- Raises one spring foot of a self-levelling table. It turns; a nut that cannot turn climbs it.
- Heights in mm from the base plate's top face.
- Fixed pin: 8 mm diameter, ground, upright, top at 50 with a 15 mm retaining washer on it. It is the only side support.
- Thrust bearing round the pin: 16 mm outside, upper face at 3.
- Worm wheel: bore 14 H7, from 4.5 to 15.5. It drives the screw with up to 0.52 Nm.
- Nut: M12 x 1.5, 14 long; its underside travels from 15.5 to 36.
- Load: 448 N downwards, plus the spring's side force and moment.
- The height must hold with the power off.
- Greased, inside a closed case, indoors. Four in each platform, 800 a year.

With a fixed pin as the only side support, the screw has to be a sleeve. Its bore is 8.03 mm and bears on the pin over the upper 31.5 mm, which takes the spring's side force and moment.

From the bottom up it has a 16 mm collar, 1.5 mm thick, that stands on the bearing and carries the wheel; a 14.05 mm seat for a press fit in the wheel; a relief; and the M12 x 1.5 thread. The thread is smaller than the wheel's bore, so the wheel goes on from above. Pressing it on squeezes the sleeve, so the bore is eased to 8.1 mm over the lowest 15 mm.

The relief is the weakest section: 9.8 mm outside and 8.1 inside leave 24 mm², so 448 N gives 19 MPa.

The thread's lead angle of 2.5° locks it without power. The top ends 0.5 mm below the washer, so the screw turns freely.

It is turned from stainless steel 303, with bore, thread and wheel seat in one chucking to run true.

CAD program (build123d, mm):

```python
"""Lift screw; z = 0 is 13 mm below the base plate's top face."""

from build123d import *

FOOT_H = 3
BREAK = 0.4
RELIEF_W = 3.15
RELIEF_DEPTH = 1.1
LIFT_THREAD = 12
KING_D, KING_L, KING_PLAY, END_PLAY = 8, 60, 0.03, 0.5  # the hollow screw turns on this pin, which takes the spring's side force and moment
EASED_D, EASED_L = 8.1, 15  # the screw's bore is eased where the pressed wheel closes it
LIFT_BEARING = (KING_D, 16, 5)
BEARING_Z, WHEEL_BORE, WHEEL_PRESS = 11, 14, 0.05
WHEEL_W = 6
HUB_H = 5
WORM_Z = 20.5
WHEEL_Z = WORM_Z - WHEEL_W / 2
HUB_TOP = WHEEL_Z + WHEEL_W + HUB_H
NECK_Z = HUB_TOP - 0.2
COLLAR_Z = BEARING_Z + LIFT_BEARING[2]
LIFT_TOP = FOOT_H + KING_L
SCREW_TOP = LIFT_TOP - END_PLAY


def boss(d, z0, z1, mode=Mode.ADD):
    with Locations((0, 0, (z0 + z1) / 2)):
        Cylinder(d / 2, abs(z1 - z0), mode=mode)


def bore(d, z0, z1):
    boss(d, z0, z1, Mode.SUBTRACT)


def rims(builder, *wanted):
    """The round edges about the z axis with these (diameter, z)."""
    return [e for e in builder.edges().filter_by(GeomType.CIRCLE) for d, z in wanted if abs(2 * e.radius - d) < 0.1 and (e.arc_center - Vector(0, 0, z)).length < 0.01]


with BuildPart() as p:
    boss(LIFT_BEARING[1], COLLAR_Z, WHEEL_Z)
    boss(WHEEL_BORE + WHEEL_PRESS, WHEEL_Z, NECK_Z)
    boss(LIFT_THREAD - 2 * RELIEF_DEPTH, NECK_Z, NECK_Z + RELIEF_W)
    boss(LIFT_THREAD, NECK_Z + RELIEF_W, SCREW_TOP)
    chamfer(rims(p, (LIFT_THREAD, SCREW_TOP)), RELIEF_DEPTH)
    chamfer(rims(p, (WHEEL_BORE, NECK_Z)), BREAK)
    bore(KING_D + KING_PLAY, COLLAR_Z, SCREW_TOP)
    bore(EASED_D, COLLAR_Z, COLLAR_Z + EASED_L)

result = p.part
```
